We need the support for the removable battery of a ride-on hospital tug. It spans two upright steel frame plates whose inner faces are 121.4 mm apart.

Take the middle of the battery dock as datum, x forward and y left. The dock's base is 93 × 79 mm and is held by four M5 screws at x ±32, y ±25. Two 4.5 mm power leads drop from a contact block at the datum, 10 mm either side of it in x. The block's foot, 44 mm in x by 20 mm in y, rests on the support. Below, a P-clip holds the motor leads. Its M5 screw is at x 56, y −10, and its front mouth at x 62. The leads bend upward right there, so nothing may reach past the mouth. Behind, there is room to x −90.

Battery and dock weigh about 2 kg, but a user may push down with 200 N. Dry, indoors; 20 a year.

The job is a short bridge with threads in fixed places, so a flat plate does it: 4.76 mm S235, laser-cut, drilled and tapped, then welded between the two frame plates.

It is 121.4 mm wide to fill the gap and 131 mm long. Its front edge ends at x 62, level with the clip's mouth, so the leads turn upward without rubbing on steel. The rear edge is at x −69.

A 34 × 14 mm slot with rounded corners lets the battery leads through under the contact block. Beside it, 97 mm of plate remains. Taken as a simple beam, 200 N in the middle gives 6.1 N m, or 17 MPa.

The plate's thickness gives an M5 screw about six turns of thread, so the five holes need no nuts. The dock's screws go in from above and the clip's from below, each with one tool. The threads are masked when the frame is powder coated.

CAD program (CadQuery, mm):

```python
"""Battery shelf, its underside on z = 0. x is measured from the cart's steering axis; the middle of the battery dock, the brief's datum, lies at x = BATTERY_X."""

import cadquery as cq

PLATE = 4.76
TUBE_W = 25.4
BATTERY_X = -193
RAIL_Y = 48
RAIL_OUT = RAIL_Y + TUBE_W / 2
DOCK_SCREWS = [(BATTERY_X + x, y) for x in (-32, 32) for y in (-25, 25)]
CLIP = (16, 12, 1.4, 16)
SHELF_CLIP = (-137, -26)
SHELF = (-262, SHELF_CLIP[0] + CLIP[1] / 2)
SHELF_HOLE = (34, 14)
SHELF_THREADS = DOCK_SCREWS + [(SHELF_CLIP[0], SHELF_CLIP[1] + CLIP[3])]

window = (
    cq.Workplane("XY")
    .box(*SHELF_HOLE, PLATE, centered=(True, True, False))
    .edges("|Z")
    .fillet(5)
    .translate((BATTERY_X, 0, 0))
)

result = (
    cq.Workplane("XY")
    .moveTo((SHELF[0] + SHELF[1]) / 2, 0)
    .rect(SHELF[1] - SHELF[0], 2 * RAIL_OUT)
    .pushPoints(SHELF_THREADS)
    .circle(5 / 2)
    .extrude(PLATE)
    .cut(window)
)
```
